Dirty water from a docked cleaning robot falls into this tray and is pumped away. Heights are from the floor; distances are out from the station's flat panel.

Two spouts end 400 mm up and 97 mm out. One is on the centre line with a 12 mm bore, the other 24 mm to the robot's right with 13 mm. Up to 14 L/min arrives. The robot leaves room 176 mm wide, to 118 mm out, and above 344 mm where the tray enters its tail.

The pump's M20 fitting goes through the tray's back on the centre line, 360 mm up; its pick-up reaches 14 mm down. A 16 mm level sensor, 35 mm to the left and 378 mm up, senses water through any wall that isn't metal. M4 threads lie 403 mm up, 40 mm either side. Detergent and grit. 2,000 a year.

The tray has to be wide where water arrives and small where it is sucked out. So it steps down: 150 mm wide at the rim, 394 mm up, and 100 mm wide at the floor, 340 mm up. The pick-up ends about 3 mm above the floor, and a small floor leaves little dirty water behind.

Black ABS resists the detergent, and the open shape lifts out of a simple injection mould; the three holes lie across the pull and are drilled afterwards. Walls are 2.8 mm, and the back leans slightly for draft. The back stays plain where the sensor sits, so it reads through the wall. A 20.5 mm hole takes the pump's fitting.

A tab above the rim, 100 mm wide, carries the two screws clear of the water.

The bowed front reaches 113 mm out at the rim, 5 mm short of the robot. The centre spout's bore is then 7 mm inside the rim, and the other 5 mm. With the front at 108 mm, the other stream would graze the rim even when the robot is fully docked, and if the robot stopped 2 mm short, that bore would reach 2 mm over it and spill. Here 3 mm are still left in that case. A robot that stops more than 5 mm short would spill, so it must be docked before it drains.

The part in CadQuery (millimetres):

```python
"""Drain tray. z is the height from the floor; the panel's face is at y = 12, and out from it is -y. +x is the robot's left."""

import math
import cadquery as cq

ST_PANEL_Y = 12
COUPLING_SCREWS = [(x, 403) for x in (-40, 40)]
TRAY_OUTLET = (0, 360, 20)
TRAY_WALL = 2.8
TRAY_DRAFT = 0.011
TRAY = ((340, 50, -42), (350, 52, -44), (352, 66, -80), (365, 67, -82), (367, 74, -95), (394, 75, -97))  # height, half width, front; the rim lies 5 or more outside the spouts' bores


def bowed(z, w, y, back):
    """A closed outline at height z: straight back and sides, rounded corners and a bowed front."""
    a = math.atan2(18, w)  # slope of the front's straight runs
    leg = 6 * math.tan((math.pi / 2 - a) / 2)
    corner_x, corner_y = w - leg * math.cos(a), y + 8 - leg * math.sin(a)
    bow = w * w / 26
    bow_x, bow_y = bow * math.sin(a), y - 10 + bow * math.tan(a) * math.sin(a)
    return (
        cq.Workplane("XY", origin=(0, 0, z))
        .moveTo(-w, back)
        .lineTo(-w, y + 8 + leg)
        .tangentArcPoint((-corner_x, corner_y), relative=False)
        .lineTo(-bow_x, bow_y)
        .tangentArcPoint((bow_x, bow_y), relative=False)
        .lineTo(corner_x, corner_y)
        .tangentArcPoint((w, y + 8 + leg), relative=False)
        .lineTo(w, back)
        .close()
        .val()
    )


def tray_form(inset):
    rise = (1, 1, 1, 1, 1, 0.3)
    wires = [
        bowed(z + inset * f, w - inset, y + inset, ST_PANEL_Y - inset - TRAY_DRAFT * (TRAY[-1][0] - z))
        for (z, w, y), f in zip(TRAY, rise)
    ]
    return cq.Workplane(obj=cq.Solid.makeLoft(wires, True))


drilled = True

flange = (
    cq.Workplane("XY", origin=(0, ST_PANEL_Y - 2.89 / 2, TRAY[-1][0]))
    .rect(100, 2.89)
    .workplane(offset=410 - TRAY[-1][0])
    .rect(99, 2.73 - 0.16)
    .loft(ruled=True)
)

part = tray_form(0).cut(tray_form(TRAY_WALL)).union(flange)

if drilled:
    back = cq.Workplane("XZ", origin=(0, 5, 0))
    part = part.cut(back.pushPoints(COUPLING_SCREWS).circle(4.5 / 2).extrude(-15))
    # for an M20 bulkhead fitting
    part = part.cut(
        cq.Workplane("XZ", origin=(0, 5, 0))
        .pushPoints([TRAY_OUTLET[:2]])
        .circle((TRAY_OUTLET[2] + 0.5) / 2)
        .extrude(-15)
    )

result = part
```
